In a slide-in power supply the 40 mm fan takes up the whole height of the case, so the steel floor has an opening beneath it. Please close that opening.

Measure from the case's left side (x), the front of its face (y) and the floor's underside (z). The floor is 0.76 mm thick; its opening runs from the corner to x 42 and y 29.7, and two notches 1.2 mm wide, which start at y 10.2 and y 25.4, take its right edge to x 43.8. The left wall's inner side is at x 0.76, and the floor's bend beside it ends at x 2.3. The face's inner side is at y 0.76; between x 9.6 and 33.6 the face is cut away down to z 0. The fan covers x 1.6 to 41.6 and y 0.76 to 28.76, and its underside is at z 0.2. Nothing may stand below z 0, since the case slides on that plane.

Two flush 3 mm rivets through the floor are available, at x 10 and x 35, both y 34.5. Behind y 39 the space is taken. The part carries no load beyond handling and sliding, in dry indoor air. We build 100,000 cases a year, one per case.

The room under the fan decides the thickness: 0.2 mm between its underside and the sliding plane. That means foil, and 304 stainless gives a tough one that needs no coating. It is cut and formed in a progressive die.

The foil lies flat under the fan from y 0.8 to 28.9, with the fan behind it as a backing. It then has to get from below the floor's level to above it, because the rivets pass through the floor. A small step does this just behind the fan and before the floor's edge at y 29.7. From there a tongue lies on the floor as far as y 38, with two 3.1 mm holes for the rivets.

The foil is 39 mm wide, from x 2.6 to 41.6. Its front edge stops 0.04 mm behind the face, which closes the gap at both corners. Between x 9.6 and 33.6 there is no face, and the edge lies bare under the fan's front.

At the sides narrow gaps stay open: 0.8 mm between the left wall and the fan, 0.4 mm on the right, and the two notches. A little air can leak there, but no finger or screw can pass.

The rivets sit 33.7 mm behind the front edge, and the fan only stops it from above. If the flat were formed level, a bend 1° out would drop the edge 0.5 mm below the sliding plane, where it can catch as the case is pulled out. So the flat is formed to rise 2° toward the front, 1 mm at the edge, and the fan presses it down to z 0 as it is lowered in. With the bend 1° too low, 0.5 mm of the rise is still left. The model below shows the foil free, before the fan is in.

CAD program (OpenSCAD, mm):

```openscad
// Fan shield. Closes the floor under the fan; its tongue steps up over the floor.

$fn = 96;

T = 0.76;                         // thickness of the case's floor and face
PLAY = 0.04;
LAP = T + PLAY;                   // y of the foil's front edge under the fan
WELL_X = 42;
RIVET_HOLE = 3.1;
FOIL = 0.2;
RISE = 1;                         // of the front edge, drawn free: the fan presses it down to z 0
FAN_DEPTH = 28;
SHIELD_RIVETS = [[10, 34.5], [35, 34.5]];

step = T + FAN_DEPTH + 0.15;
front = step - sqrt(pow(step - LAP, 2) - pow(RISE, 2));   // y of the free front edge; pressed down, it reaches LAP
width = WELL_X - 3;
miter = FOIL / 2 * tan(atan2(T, 0.45) / 2);

// Corners [y, z] of the two bends, below and above the foil
low_1 = [step + miter, 0];
high_1 = [step - miter, FOIL];
low_2 = [step + 0.45 + miter, T];
high_2 = [step + 0.45 - miter, T + FOIL];

// Points of the arc of radius r that rounds corner p between its neighbours a and b
function fillet(a, p, b, r) =
    let (
        u = (a - p) / norm(a - p),
        v = (b - p) / norm(b - p),
        half = acos(u * v) / 2,
        centre = p + (u + v) / norm(u + v) * r / sin(half),
        start = p + u * r / tan(half) - centre,
        from = atan2(start[1], start[0]),
        sweep = -sign(cross(u, v)) * (180 - 2 * half),
        n = ceil($fn * abs(sweep) / 360)
    )
    [for (i = [0 : n]) centre + r * [cos(from + sweep * i / n), sin(from + sweep * i / n)]];

module section() {
    polygon(concat(
        [[front, RISE]],
        fillet([front, RISE], low_1, low_2, 2 * FOIL),
        fillet(low_1, low_2, [38, T], FOIL),
        [[38, T], [38, T + FOIL]],
        fillet([38, T + FOIL], high_2, high_1, 2 * FOIL),
        fillet(high_2, high_1, [front, RISE + FOIL], FOIL),
        [[front, RISE + FOIL]]
    ));
}

module shield() {
    translate([2.6, 0, 0])
        rotate([90, 0, 90])
            linear_extrude(width)
                section();
}

module rivet_holes() {
    for (p = SHIELD_RIVETS)
        translate(p)
            cylinder(d = RIVET_HOLE, h = 2);
}

difference() {
    shield();
    rivet_holes();
}
```
